One plate joins three things on each head of a loader: a vertical lift, the arm that carries it, and the rod that pushes it. Measure from where the lift's axis meets the rod's.

- Lift: its guide block has a mounting face 13 behind, 74 wide, with M5 threads at ±30.5 across and ±37 high. A tongue 47.9 wide reaches back to 27.
- Arm: its end face is 23 behind, from 61 to 81 to one side and from -37 to 19 high. It has M6 threads at 71 across, heights -29 and 11, and 3 mm dowels at 65, heights -33 and 15.
- Rod: 30 across, ending 31 behind, with an 8 mm cross hole 8 from its end. It pushes with up to 510 N but must not be forced sideways.
- Hose bracket: a sheet 3 thick that lies on the plate's side away from the arm, 37 from the middle. Its two M3 screws sit 23 behind, at heights 26 and 49 on both heads.

The loaded head weighs 102 N. The second head has its arm on the other side and upside down: threads at heights 29 and -11, dowels at 33 and -15. Its lift stays upright. 120 a year.

Weight goes to the arm and thrust to the rod, so I keep the two joints apart on one piece, milled from solid 6061.

The body is 74 x 110 x 18, with a groove 48 wide for the lift's tongue. An ear 10 thick reaches out to the arm, with a 9 mm radius at its root. The arm's centre is 71 to the side, so the weight twists the joint with 102 x 0.071 = 7.2 Nm; the dowels, 48 apart, take that with about 150 N each.

The rod enters a hub of 42, bored to 31. An upright 8 mm pin pressed into the hub does the pushing. The rod can slide 0.5 up or down on the pin and swing left or right about it, so small errors of height and of that swing don't force it. The pin does hold it sideways and keeps it from tilting up or down, so the hub's distance from the arm has to be cut true, and the pin's hole parallel to the ear's back face.

The M5 holes lie evenly above and below the hub. Turned upside down, the plate fits the second head, with its ear on the other side. The hose bracket stays upright, so the plate has its two M3 threads both above and below the hub, and each head uses one pair.

The part in FreeCAD (millimetres):

```python
"""Head plate. Joins a lift to its reach rod and guide arm; the far head has it upside down."""

import math
import FreeCAD as App
import Part
from FreeCAD import Vector

UP = Vector(0, 0, 1)
REAR = Vector(1, 0, 0)
FAR = Vector(0, 1, 0)
RAIL_SEAT = 65
RUNNER_H = 24
CARRIAGE_T = 18
CARRIAGE_Z = RAIL_SEAT + RUNNER_H
BASE_Z = CARRIAGE_Z + CARRIAGE_T
BASE_T = 21
DECK_Z = BASE_Z + BASE_T
UPRIGHT_H = 82
UPRIGHT_BACK = 37
REACH_Z = DECK_Z + UPRIGHT_H / 2
INWARD = (1, -1)
BLOCK_W = 74
BLOCK_SEAT = 13
TONGUE_W, TONGUE_BACK = 48, 27
ROD_D = 30
HUB_D = 42
ROD_FLOAT = 0.5
DOWEL_TIGHT, DOWEL_FREE = -0.015, 0.02  # reamers for the two ends of a dowel
LEAD_IN, DOWEL_LEAD_IN = 0.5, 0.3
LIFT_Z = 120
HEAD_BACK, HEAD_H, HUB_L, EAR_T = 31, 110, 16, 10
HUB_Z = REACH_Z - LIFT_Z
ARM_W = 20
ARM_SPAN = (-37, 19)
ARM_PORTS = (-29, 11)
ARM_Y = UPRIGHT_BACK + RUNNER_H
BRACKET_HOLES = ((23, 49), (23, 26))
EAR_FILLET = 9
PAST = 1  # how far cutters run out of the part


def hole(place, way, d, start, end):
    """A bore along way, between two distances from the place."""
    return Part.makeCylinder(d / 2, end - start, place + way * start, way)


def lead_in(place, way, d, size=LEAD_IN):
    """A chamfer on the mouth of a bore below the place."""
    return Part.makeCone(d / 2, d / 2 + size + PAST, size + PAST, place - way * size, way)


# Block, and the ear for the arm with its inner corners rounded
block = Part.makeBox(HEAD_BACK - BLOCK_SEAT, BLOCK_W, HEAD_H, Vector(BLOCK_SEAT, -BLOCK_W / 2, -HEAD_H / 2))

side_y, ear_y = BLOCK_W / 2, ARM_Y + ARM_W
low, high = ARM_SPAN
r = EAR_FILLET
m = r * (1 - math.sqrt(0.5))
low_arc = [Vector(BLOCK_SEAT, y, z) for y, z in
           ((side_y, low - r), (side_y + m, low - m), (side_y + r, low))]
high_arc = [Vector(BLOCK_SEAT, y, z) for y, z in
            ((side_y + r, high), (side_y + m, high + m), (side_y, high + r))]
ear_end = [Vector(BLOCK_SEAT, ear_y, low), Vector(BLOCK_SEAT, ear_y, high)]
ear_wire = Part.Wire([
    Part.Arc(*low_arc).toShape(),
    Part.LineSegment(low_arc[2], ear_end[0]).toShape(),
    Part.LineSegment(ear_end[0], ear_end[1]).toShape(),
    Part.LineSegment(ear_end[1], high_arc[0]).toShape(),
    Part.Arc(*high_arc).toShape(),
    Part.LineSegment(high_arc[2], low_arc[0]).toShape(),
])
ear = Part.Face(ear_wire).extrude(REAR * EAR_T)
plate = block.fuse(ear).removeSplitter()

# Groove for the tongue, with a lead-in on each side of its mouth
half = [(BLOCK_SEAT, TONGUE_W / 2 + LEAD_IN),
        (BLOCK_SEAT + LEAD_IN, TONGUE_W / 2),
        (TONGUE_BACK + 0.5, TONGUE_W / 2)]
corners = half + [(x, -y) for x, y in reversed(half)]
points = [Vector(x, y, -HEAD_H / 2) for x, y in corners]
groove = Part.Face(Part.makePolygon(points + points[:1])).extrude(UP * HEAD_H)
plate = plate.cut(groove)

# Hub
hub = Part.makeCylinder(HUB_D / 2, HUB_L, Vector(HEAD_BACK, 0, 0), REAR)
plate = plate.fuse(hub).removeSplitter()

# Rod seat
mouth = Vector(HEAD_BACK + HUB_L, 0, 0)
rod_bore = ROD_D + 2 * ROD_FLOAT
cutters = [hole(mouth, REAR, rod_bore, -HUB_L - ROD_FLOAT, 0), lead_in(mouth, REAR, rod_bore)]

# Tight holes for cross pins that are pressed in from outside
pin_d = 8
pin_place = Vector(HEAD_BACK + HUB_L / 2, 0, 0)
for way in (UP, UP * -1):
    cutters.append(hole(pin_place, way, pin_d + DOWEL_TIGHT, 0, HUB_D / 2 + PAST))
    cutters.append(lead_in(pin_place + way * (HUB_D / 2), way, pin_d + DOWEL_TIGHT, pin_d / 10))

# Block screws, M5 with counterbores
for y in (-30.5, 30.5):
    for z in (12, 86):
        place = Vector(BLOCK_SEAT, y, z - HUB_Z)
        cutters.append(hole(place, REAR, 5.5, 0, HEAD_BACK - BLOCK_SEAT))
        cutters.append(hole(place, REAR, 10, 10, HEAD_BACK - BLOCK_SEAT))

# Arm screws, M6
for z in ARM_PORTS:
    cutters.append(hole(Vector(BLOCK_SEAT, ARM_Y + ARM_W / 2, z), REAR, 6.6, 0, EAR_T))

# Arm dowels, free in the ear
dowel_d = 3 + DOWEL_FREE
for z in (ARM_SPAN[0] + 4, ARM_SPAN[1] - 4):
    place = Vector(BLOCK_SEAT + EAR_T, ARM_Y + 4, z)
    cutters.append(hole(place, REAR, dowel_d, -EAR_T, 0))
    cutters.append(lead_in(place, REAR, dowel_d, DOWEL_LEAD_IN))

# Bracket screws, M3 tapped through the wall of the groove
for side in INWARD:
    for x, z in BRACKET_HOLES:
        cutters.append(hole(Vector(x, -BLOCK_W / 2, side * z), FAR, 3, 0, (BLOCK_W - TONGUE_W) / 2))

for cutter in cutters:
    plate = plate.cut(cutter)

result = plate.removeSplitter()
Part.show(result)
```
